At the air inlet of a generator housing, a floor carries six upright sound splitters of about 180 kg each and, during service, a fitter of 1 kN. Measured inward from the end sill's inner face, bearers 60 mm wide start at 630, 1,230 and 1,830 mm, and a cross member closes the bay at 2,450 mm; the side beams' webs stand 2,820 mm apart. The splitters reach from 610 to 2,150 mm, held at the inner end by a welded stop whose foot covers 2,150 to 2,225 mm, and at the outer end by a removable angle with M6 screws at 570 mm, on the centre line and 1,000 mm to each side. Some rain gets in; 40 are needed a year.

The floor has to close the whole bay, carry the splitters and give the removable angle something to screw into. One laser-cut plate of S235, 2,447 × 2,817 × 5 mm, does this without a seam in the wet area, and is welded in and painted. At the bay's full 2,450 × 2,820 mm it would have no play to be lowered into the welded frame, so each edge stands back by 1.5 mm; the weld closes the gap.

The widest gap is the 630 mm between sill and first bearer. A fitter's 1 kN at its middle, spread over an equal width, gives 157 Nm / 2,625 mm³ = 60 MPa. The splitters are deep boxes that span from bearer to bearer, so they load the plate mainly over its supports.

Three M6 holes at 570 mm are tapped straight into the plate; 5 mm gives five turns of thread, so no nuts are needed underneath. A second row of three lies at 2,190 mm, under the welded stop.

The model, in FreeCAD:

```python
"""Inlet floor."""

import FreeCAD as App
import Part
from FreeCAD import Vector

LENGTH = 12200
WIDTH = 3000
HALF = WIDTH / 2
BEAM_W = 90
INNER = HALF - BEAM_W
FLOOR_T = 5
FLOOR_GAP = 1.5  # at each edge, so that the plate can be lowered into the welded frame; the weld closes it
ROOM_X = (2600, 9600)
SILL = (150, 150, 6)
END_FLOOR_PLATE = (ROOM_X[0] - SILL[0]) / 2
BOW_PITCH = 540
BOW_X = [680 + k * BOW_PITCH for k in range(21)]
BOW_HOLES = (-1000, 0, 1000)


def end_floor(rails):
    """The attenuator's floor, from the sill's inner face inward, with rows of M6 holes at these distances from the housing's end; they are drawn at 6 mm and cut at 5 mm for the tap."""
    floor = Part.makeBox(2 * (END_FLOOR_PLATE - FLOOR_GAP), 2 * (INNER - FLOOR_GAP), FLOOR_T, Vector(FLOOR_GAP, FLOOR_GAP - INNER, 0))
    holes = [
        Part.makeCylinder(6 / 2, FLOOR_T + 2, Vector(x - SILL[0], y, -1))
        for x in rails
        for y in BOW_HOLES
    ]
    return floor.cut(holes)


result = end_floor((LENGTH - BOW_X[17], LENGTH - BOW_X[20]))
Part.show(result)
```
